Two carriages slide on hard-chromed 50 mm bars in a press-like machine. Each needs two guide sleeves, and one design should serve both.
- Carriage A is 34 mm thick, B is 19 mm. Both have 70 mm bores round the bars, with four M6 threads on an 86 mm circle at 45°. Round each bore there is room up to 104 mm across, on the rear face only.
- Rubber buffers, 70 mm outside, stop the sleeves' ends. Fully back, their faces are 69 mm behind A's rear face and 113 mm behind B's. With B fully forward, one is 57 mm ahead of its rear face. Keep 2 mm free.
- A's front stop can be set to suit.
- Worst load: 720 N m tilting each sleeve of A, at up to 220 mm/s. B is loaded less and runs at up to 250 mm/s.
- Dust and fluff must stay out; no regular greasing.
- 160 a year.

Tilting decides the length, since it becomes a pair of forces on two bearings. I use bought PTFE-lined bushes, 50/55 × 40 mm, one near each end of a 166 mm sleeve. Their centres are 116 mm apart: 720 N m / 0.116 m = 6.2 kN, or 3.1 MPa on 50 × 40 mm.

The sleeve is turned from C45 hollow bar. One 55 mm bore runs right through, so both bush seats are cut in one chucking and lie in line. A 58 × 5 mm recess at each end takes a wiper.

The 100 × 12 mm flange is off centre, with 67 mm from its front face to one end and 99 mm to the other. On carriage A the long end points forward. On B the sleeve is turned round and seats on the flange's other face: it reaches 111 mm back and 55 mm ahead, 2 mm short of both buffers.

The model, in build123d:

```python
"""Runner."""

from functools import cache
from math import cos, radians, sin
from build123d import *

def polar(r, angle):
    return r * cos(radians(angle)), r * sin(radians(angle))


def ring(d, count, start=0):
    return [polar(d / 2, start + 360 * k / count) for k in range(count)]


PLAY = 0.05  # running and slip fits, taken off the shaft
CLEAR = {3: 3.4, 4: 4.5, 5: 5.5, 6: 6.6, 8: 9, 10: 11, 12: 13.5, 16: 17.5}
RUNNER_D, RUNNER_L, RUNNER_TAIL, RUNNER_FLANGE, RUNNER_FLANGE_T, RUNNER_HOLES = 70, 166, 67, 100, 12, ring(86, 4, 45)
BUSH = (50, 55, 40)
WIPER = (50, 58, 5)
ORIGIN = [(0, 0)]
CUT = Mode.SUBTRACT


def disc(d, z0, z1, at=ORIGIN, on=Plane.XY, mode=Mode.ADD):
    with Locations(*[on.location * Pos(u, v, (z0 + z1) / 2) for u, v in at]):
        Cylinder(d / 2, abs(z1 - z0), mode=mode)


def bore(d, z0, z1, at=ORIGIN, on=Plane.XY):
    disc(d, z0, z1, at, on, CUT)


@cache
def make_runner():
    """The sleeve that carries a carriage on a guide bar; z = 0 is the face of its flange."""
    with BuildPart() as runner:
        nose = RUNNER_L - RUNNER_TAIL
        disc(RUNNER_D - PLAY, -RUNNER_TAIL, nose)
        chamfer(runner.edges().filter_by(GeomType.CIRCLE), 1)
        disc(RUNNER_FLANGE, -RUNNER_FLANGE_T, 0)
        bore(BUSH[1], -RUNNER_TAIL, nose)
        bore(WIPER[1], -RUNNER_TAIL, WIPER[2] - RUNNER_TAIL)
        bore(WIPER[1], nose - WIPER[2], nose)
        bore(CLEAR[6], -RUNNER_FLANGE_T, 0, RUNNER_HOLES)
    return runner.part


result = make_runner()
```
